Each finger of a prosthetic hand is pulled by a nut on a turning screw. Design the tube that houses them and carries the force: 590 N when the nut pulls, 413 N when it is pushed. We need 400 a year.

Datum is the front face of a 4 mm motor plate; forward is toward the finger.
- The plate has an M11 × 0.5 thread right through.
- Thrust bearing: 8 mm outside, 3.5 high, its front face 0.3 behind the datum.
- Behind it, a bronze bush with an M8.5 × 0.5 thread, ending 6.8 behind the datum. It is screwed in to set the end float.
- Nut: 6.36 mm, with a 7 mm head at its rear. With the finger straight, the head's front edge is 29.8 forward; it then travels 24.4 back.
- Knuckle block: face 38 forward, with an 8 mm bore right through its 4 mm.
- The motor lies alongside and leaves 4.6 mm from the screw's axis.

Everything here is round and on one axis, so I turn it from 6061-T6 bar. Hard anodising gives the nut a surface to slide on.

The motor limits the outside to 9 mm. The nut's head needs a 7.2 mm bore, so the wall is 0.9 mm. That is enough: 590 N on 22.9 mm² is 26 MPa.

A pull runs from the bearing's seat down the tube to a shoulder at 38 mm, which stands on the knuckle block. The shoulder has 13.4 mm² and sees 44 MPa. A 7.96 mm spigot centres it in the block. A push goes the other way, through the bush's thread into the tube, and from its M11 thread into the plate. A 12.4 mm head seats against the plate's back.

At 29.9 mm the bore steps down to 6.4 mm. This step guides the nut, and stops its head 0.1 mm past a straight finger. It serves as end stop and as zero for the motor.

The model, in build123d:

```python
"""Drive tube."""

import math
from build123d import *

RUN = 0.04
PLATE_T = 4
NUT_D = 6.4
NUT_HEAD = (7, 4.8)
NUT_STOP = 29.9
TUBE_D = 9
SPIGOT_D = 8
THRUST_BEARING, SEAT_FRONT = (3, 8, 3.5), -0.3  # F3-8M: bore, outside, height; it takes the pull of the grip, 590 N at rest
SEAT_BACK = -6.8
BUSH_THREAD = 8.5
BUSH_TAPPED = -3.6
TUBE_HEAD, TUBE_THREAD, TUBE_RELIEF = 12.4, 11, (-PLATE_T, -2.9, 10.3)
TUBE_REAR = [(SEAT_BACK, TUBE_HEAD), (-PLATE_T, TUBE_HEAD), (-PLATE_T, TUBE_THREAD), (-0.5, TUBE_THREAD), (-0.1, 10.2), (-0.1, TUBE_D)]
TUBE_OUT = [*TUBE_REAR, (38, TUBE_D), (38, SPIGOT_D - RUN), (41.7, SPIGOT_D - RUN), (42, 7.4)]
X = Vector(1, 0, 0)
CUT = Mode.SUBTRACT


def rod(start, along, d, length):
    return Solid.make_cylinder(d / 2, length, Plane(start, z_dir=along))


def outline(corners):
    """A face through corners (u, v) or (u, v, radius)."""
    spots, edges, ends = [Vector(c[0], c[1]) for c in corners], [], []
    for k, corner in enumerate(corners):
        here = spots[k]
        if len(corner) < 3:
            ends.append((here, None, here))
            continue
        back, on = (spots[k - 1] - here).normalized(), (spots[(k + 1) % len(spots)] - here).normalized()
        half = math.acos(back.dot(on)) / 2
        reach = corner[2] / math.tan(half)
        ends.append((here + back * reach, here + (back + on).normalized() * corner[2] * (1 / math.sin(half) - 1), here + on * reach))
    for k, (first, middle, last) in enumerate(ends):
        edges.append(Edge.make_line(ends[k - 1][2], first))
        if middle is not None:
            edges.append(Edge.make_three_point_arc(first, middle, last))
    face = Face(Wire(edges))
    return face if face.normal_at().Z > 0 else -face


def half_section(outside, inside=None):
    inside = inside or [(outside[0][0], 0), (outside[-1][0], 0)]
    return outline([(x, d / 2) for x, d in outside + inside[::-1]])


def groove(x0, x1, d):
    return rod((x0, 0, 0), X, d + 12, x1 - x0) - rod((x0, 0, 0), X, d, x1 - x0)


def tube_bore(stop):
    seat, head = THRUST_BEARING[1], NUT_HEAD[0] + 0.2
    return [(SEAT_BACK, BUSH_THREAD), (BUSH_TAPPED, BUSH_THREAD), (BUSH_TAPPED, seat), (SEAT_FRONT, seat), (SEAT_FRONT, head), (stop, head), (stop, NUT_D), (TUBE_OUT[-1][0], NUT_D)]


with BuildPart() as tube:
    revolve(half_section(TUBE_OUT, tube_bore(NUT_STOP)), Axis.X)
    add(groove(*TUBE_RELIEF), mode=CUT)

result = tube.part
```
